Design the pin on which a wheel carrier rocks 3° each way under an indoor cart, 800 a year. It runs in two PTFE-lined bushes of 30 mm bore and 24 mm bearing length, whose flanges measure 111.05 mm over their outer faces, and its ends lie in two frame saddles, each 5 mm deep, that an M16 bolt through the middle draws together. The carrier needs 0.6 mm of total end play whatever the frame's welded width, and the pin carries up to 4.5 kN across its axis, practically all of it at the outer bush, as the carrier's wheels stand in line with that one.

The pin can set the end play if the bolt clamps the saddles against its ends. Its length is then 111.05 + 0.6 + 2 × 5 = 121.65 mm, and the frame's width no longer matters.

That makes it a sleeve: 29.95 mm outside, for 0.05 mm of play in the bushes, with a 17 mm bore for the M16 bolt. The saddles' middles are about 117 mm apart, and the outer one lies about 17 mm from the middle of the loaded bush, so it takes 4500 N × 100 / 117 = 3850 N. Bending is then 3850 N × 17 mm / 2360 mm³ = 28 MPa. Pressure in the outer bush is 4500 / (30 × 24) = 6.3 MPa.

The bolt loads the pin harder. An M16 of class 8.8, fully tightened, clamps with about 80 kN, and 80,000 N / 431 mm² = 186 MPa on the tapered end faces. Soft C45 yields at about 305 MPa, so it holds with that bolt class, and the surface decides the rest. C45 is turned with grinding stock, induction-hardened to 54 HRC between the saddles, ground and nickel-plated. The ends stay soft, as they only sit clamped. A slim taper, 0.5 mm over 1 mm, leads the pin into the bushes without scraping their lining.

The part in FreeCAD (millimetres):

```python
"""Pivot pin. A sleeve on the pivot bolt; its length, not the frame's width, sets the bogie's end play"""

import FreeCAD as App
import Part
from FreeCAD import Vector

WEB_T = 6.35
CLEAR = {3: 3.4, 4: 4.5, 5: 5.5, 6: 6.6, 8: 9, 16: 17}  # ISO 273 clearance holes
HALF_W = 437
STEP = 26
FACE_Y = HALF_W - STEP
HATCH_DEPTH = 47
WALL_Y = FACE_Y - HATCH_DEPTH
INSIDE_Y = WALL_Y - WEB_T
WEB_Y = 226
PIN_D = 30
BOSS_H = 10
SADDLE_DEPTH = 5
PIN_Y = WEB_Y + BOSS_H - SADDLE_DEPTH
PIN_L = INSIDE_Y + WEB_Y - 2 * PIN_Y

stock = 0

r, lead = (PIN_D - 0.05) / 2, 1 + 2 * stock
pin = Part.makeCylinder(r + stock, PIN_L - 2 * lead, Vector(0, 0, lead))
pin = pin.multiFuse([
    Part.makeCone(r - 0.5, r + stock, lead),
    Part.makeCone(r + stock, r - 0.5, lead, Vector(0, 0, PIN_L - lead)),
])
pin = pin.cut(Part.makeCylinder(CLEAR[16] / 2, PIN_L + 2, Vector(0, 0, -1)))

result = pin.removeSplitter()
Part.show(result)
```
